A turntable's beam is a welded ladder of steel tube, and one piece joins it to the spindle that turns it.

Datum: the spindle's axis, x along the beam.

- Ladder: four tubes, 80 mm high, leave an opening of 320 mm (x) by 400 mm (y) round the axis.
- Spindle: a flat flange of 150 mm with a 60 mm pilot and six M10 threads on a 124 mm circle, the first on x.
- A door held to one side tilts the beam about x with 640 N m; the drive peaks at 450 N m.
- Locking bosses of 40 mm stand underneath at y ±148.
- On top, a cable box takes two M4 screws at x -110, y 12 and 108.
- Hoses rise through the spindle's middle.
- 40 a year, in overspray.

The tilt decides the thickness. The two edges at y ±200 take 640 / 0.4 = 1,600 N each. At the flange's rim, 125 mm further in, that bends the plate with 200 N m. The round flange is only 150 mm across, so only that much of the plate's width is counted: with 8 mm the section is 1,600 mm³ and the stress 125 MPa, a little over half of what S235 bears. At 6 mm it would be close to yield.

The plate fills the ladder's opening, 320 x 400 mm, so it can be welded to all four tubes and also squares the frame. It is laser-cut, with corners of radius 8.

A centre hole of 60.4 mm goes over the pilot and leaves the hoses' way open. Six 11 mm holes on the 124 mm circle take M10 screws; two lie on the tilt's axis, and the other four stand 53.7 mm from it, where tilt pulls the worst with 640 / (4 x 0.0537) = 3.0 kN. The cable box gets two tapped M4 holes. The bosses are welded to plain plate.

The model, in CadQuery:

```python
"""Hub plate."""

import math
import cadquery as cq


def circle(d, count=4, start=45):
    turns = [math.radians(start + k * 360 / count) for k in range(count)]
    return [(d / 2 * math.cos(a), d / 2 * math.sin(a)) for a in turns]


def row(pitch, count, middle=0):
    return [middle + (k - (count - 1) / 2) * pitch for k in range(count)]


CLEAR = {3: 3.4, 4: 4.5, 5: 5.5, 6: 6.6, 8: 9, 10: 11}  # clearance holes; a hole at the screw's own size is tapped
PLATE = 8
LADDER = {"w": 40, "h": 80, "wall": 3}  # rectangular tube; its corners are two walls round
LADDER_W = 480
TIES = (180, 780, 1380)
TIE_L = LADDER_W - 2 * LADDER["w"]
SPINDLE_BOLTS = circle(124, 6, 0)
SPINDLE_PILOT = 60
TABLE_BOX_AT = (-110, 60)
TABLE_BOX_SCREWS = row(96, 2)


hub = (
    cq.Workplane("XY")
    .box(2 * TIES[0] - LADDER["w"], TIE_L, PLATE, centered=(True, True, False))
    .edges("|Z")
    .fillet(8)
    .faces(">Z")
    .workplane(origin=(0, 0, PLATE))
    .hole(SPINDLE_PILOT + 0.4)
    .pushPoints(SPINDLE_BOLTS)
    .hole(CLEAR[10])
    .pushPoints([(TABLE_BOX_AT[0], TABLE_BOX_AT[1] + y) for y in TABLE_BOX_SCREWS])
    .hole(4)
)

result = hub
```
